- Covers the side opening of a robot's cable tower and carries the gland through which four motor and encoder cables leave.
- Datum: the gland's axis.
- Opening: 60 mm wide, from 42 mm below the datum to a round top 40 mm above it.
- Machined face round it: about 96.6 mm wide. It ends 47 mm below the datum and follows a 48.3 mm radius at the top, centred 10 mm above the datum.
- M4 threads in that face: 38 mm to each side, at 38 mm below and 18 mm above.
- Gland: M40 × 1.5, clamped by a nut 46 mm across flats.
- Load: the pull of four cables, the thickest 11 mm. Protection IP40.
- One per robot, 400 robots a year.

A flat sheet does this job. I cut it by laser from 2 mm DC01 and powder-coat it; the pull of a few cables asks for no more, and the gland's nut clamps this thickness well.

The outline is an arch, 94 mm wide and 103 mm high. It stays at least 1 mm inside the machined face all round, so its edge never stands over rough casting. It overlaps the opening by 17 mm at the sides and 4 mm below.

The gland's hole is 40.4 mm. The nut measures 53 mm over its corners and passes the 60 mm opening, so gland, nut and cables can be put together while the cover hangs loose. Four 4.5 mm holes then take the M4 screws.

The model, in CadQuery:

```python
"""Tower cover. The gland's axis, the brief's datum, lies at x = 3, y = 346; y points up, and the back, which meets the tower, is at z = 0."""

import cadquery as cq

M4_CLEAR = 4.5
SLEEVE_TOP = 296
TOWER_Y = 3
TOWER_R = 50
TOWER_Z = 356
OUTLET_Z = 346
TOWER_SCREWS = [(TOWER_Y + u, 336 + v) for u in (-38, 38) for v in (-28, 28)]
GLAND_THREAD = 40

thick = 2
r = TOWER_R - 3
foot = SLEEVE_TOP + 4

result = (
    cq.Workplane("XY", origin=(TOWER_Y, foot, 0))
    .box(2 * r, TOWER_Z + r - foot, thick, centered=(True, False, False))
    .edges("|Z and <Y").fillet(8)
    .edges("|Z and >Y").fillet(r - 1)
    .faces(">Z").workplane(origin=(TOWER_Y, OUTLET_Z, 0))
    .hole(GLAND_THREAD + 0.4)
    .faces(">Z").workplane(origin=(0, 0, 0))
    .pushPoints(TOWER_SCREWS)
    .hole(M4_CLEAR)
)
```
